- Job: floor of a drone's box frame. It carries the electronics and ties four arm roots together.
- Datum: centre; x across, y along.
- Wall pillars, M4: (±119, ±50), (±119, ±150), (±119, ±210), (±58, ±289), (±92, ±289).
- Arm-root blocks, M4: (±111.6, ±299.1), (±133.6, ±260.9), (±59.6, ±269.1), (±81.6, ±230.9). The arms point out at 30° to x, and the blocks are 54 wide.
- M3 posts: power boards (±49, ±110), (±49, ±134); regulators (62, 109), (94, 161), (62, −161), (94, −109) and the same points turned by 180°; receivers (±78, 3), (±78, 69); radio (−78, −10), (−78, −98); autopilot (±27, ±47).
- Live terminals hang under both power boards, within 52 x 84 at (0, ±122).
- A 16 mm grommet for a 1.5 mm panel at (75, −45).
- Load: 1.4 kN in the plate's plane at each arm.
- Warm packs lie below; 100 a year.

The arm loads act in the plate's plane, so thin sheet is enough. Across a 60 mm ear, less two 4.5 mm holes, 1.4 kN on 51 x 1.5 mm gives 18 MPa. The grommet also wants 1.5 mm.

I cut the plate by laser from 6061-T6. The outline is a rectangle of 266 x 606 mm with an ear at each corner, square to its arm, so that the root blocks are fully covered.

Eight windows with 12 mm corners let air up from the packs and take off about 130 g. The two of 80 x 90 mm lie under the power boards, which keeps metal away from the live terminals. Strips 35 mm wide stay unbroken along both sides, where the wall pillars clamp. All screws pass through clearance holes, so the plate needs no tapping.

The model, in build123d:

```python
"""Lower plate."""

import math
from build123d import *

HUB = 495  # rotor axes from both centre planes
ARM_Z = 416  # arm axes above the ground on which the drone stands
ARM_ANGLE = 30  # arms against the x axis
CLEAR = {2: 2.4, 3: 3.4, 4: 4.5}  # clearance holes
PLATE_T = 1.5
FRAME_X, FRAME_Y = 133, 303  # half sizes of the plate, without its ears
EAR_W, EAR_OVER = 60, 2  # the plate's ears under the root blocks: width, and reach past the outer block
SIDE_X = 129
END_Y = 299
STANDOFF_INSET = 10
SIDE_STATIONS, END_STATIONS = (-210, -150, -50, 50, 150, 210), (-92, -58, 58, 92)  # standoffs along each wall
SIDE_STANDOFFS = [(sx * (SIDE_X - STANDOFF_INSET), y) for sx in (1, -1) for y in SIDE_STATIONS]
END_STANDOFFS = [(x, sy * (END_Y - STANDOFF_INSET)) for sy in (1, -1) for x in END_STATIONS]
STANDOFFS = SIDE_STANDOFFS + END_STANDOFFS
FLOOR_WINDOWS = [((34, 100), (0, 0)), *((size, (0, s * y)) for size, y in (((80, 90), 122), ((70, 56), 212)) for s in (1, -1)),
                 *(((44, 50), (s * 76, 36)) for s in (1, -1)), ((44, 70), (-76, -54))]  # air from the bay, and room under the live terminals
LARGE_GROMMET = (16, 12)
BAY_PORT = (75, -45)  # cables from the frame into the bay
ROOT_X = -425  # outer face of the outer root block
ROOT_T = 10
ROOT_PITCH = 60
ROOT_SCREW_Y = 22
ROOT_XS = (ROOT_X - ROOT_T / 2, ROOT_X - ROOT_T / 2 - ROOT_PITCH)
POWER_BOARD_Y = 122
POWER_HOLES = [(sx * 49, sy * 12) for sx in (1, -1) for sy in (1, -1)]
REGULATOR_HOLES = [(-16, -26), (16, 26)]
REGULATOR_AT = (78, -135)
DAMPERS = [(sx * 27, sy * 47) for sx in (1, -1) for sy in (1, -1)]
RECEIVER_AT = (78, 36)
RECEIVER_SCREWS = [(0, -33), (0, 33)]
RADIO_AT = (-78, -54)
RADIO_SCREWS = [(0, -44), (0, 44)]


def square_of(pitch):
    return [(sx * pitch / 2, sy * pitch / 2) for sx, sy in ((1, 1), (-1, 1), (-1, -1), (1, -1))]


def moved(points, by):
    return [(x + by[0], y + by[1]) for x, y in points]


def turned(points):
    """The points and their twins, half a turn about the centre."""
    return [*points, *((-x, -y) for x, y in points)]


def spot(place, *point):
    return (place * Pos(*point)).position


def holes(d, points):
    with Locations(*points):
        Circle(d / 2, mode=Mode.SUBTRACT)


HEADINGS = (ARM_ANGLE, 180 - ARM_ANGLE, 180 + ARM_ANGLE, -ARM_ANGLE)
HUBS = square_of(2 * HUB)
ARMS = [Location((x, y, ARM_Z), (0, 0, heading)) for (x, y), heading in zip(HUBS, HEADINGS)]
ROOT_SCREWS = [tuple(spot(arm, x, y))[:2] for arm in ARMS for x in ROOT_XS for y in (ROOT_SCREW_Y, -ROOT_SCREW_Y)]
POWER_POSTS = turned(moved(POWER_HOLES, (0, -POWER_BOARD_Y)))
PAYLOAD_REGULATOR_AT = (REGULATOR_AT[0], -REGULATOR_AT[1])
REGULATOR_POSTS = turned(moved(REGULATOR_HOLES, REGULATOR_AT) + moved(REGULATOR_HOLES, PAYLOAD_REGULATOR_AT))
RECEIVERS = [(sx * RECEIVER_AT[0], RECEIVER_AT[1]) for sx in (1, -1)]
UNIT_POSTS = REGULATOR_POSTS + [p for at in RECEIVERS for p in moved(RECEIVER_SCREWS, at)] + moved(RADIO_SCREWS, RADIO_AT)


def frame_outline():
    """The plate's outline, a long rectangle with an ear under each arm, and its M4 holes."""
    slope = math.tan(math.radians(ARM_ANGLE))
    side, end = spot(ARMS[0], ROOT_X + EAR_OVER, -EAR_W / 2), spot(ARMS[0], ROOT_X + EAR_OVER, EAR_W / 2)
    corner = [(FRAME_X, side.Y - (side.X - FRAME_X) * slope), (side.X, side.Y), (end.X, end.Y), (end.X - (end.Y - FRAME_Y) / slope, FRAME_Y)]
    with BuildSketch() as plate:
        Polygon(*turned(corner + [(-x, y) for x, y in reversed(corner)]), align=None)
        fillet(plate.vertices(), 4)
        holes(CLEAR[4], STANDOFFS + ROOT_SCREWS)
    return plate.sketch


with BuildPart() as plate:
    with BuildSketch():
        add(frame_outline())
        holes(CLEAR[3], POWER_POSTS + UNIT_POSTS + DAMPERS)
        for size, at in FLOOR_WINDOWS:
            with Locations(at):
                RectangleRounded(*size, 12, mode=Mode.SUBTRACT)
        holes(LARGE_GROMMET[0], [BAY_PORT])
    extrude(amount=PLATE_T)

result = plate.part
```
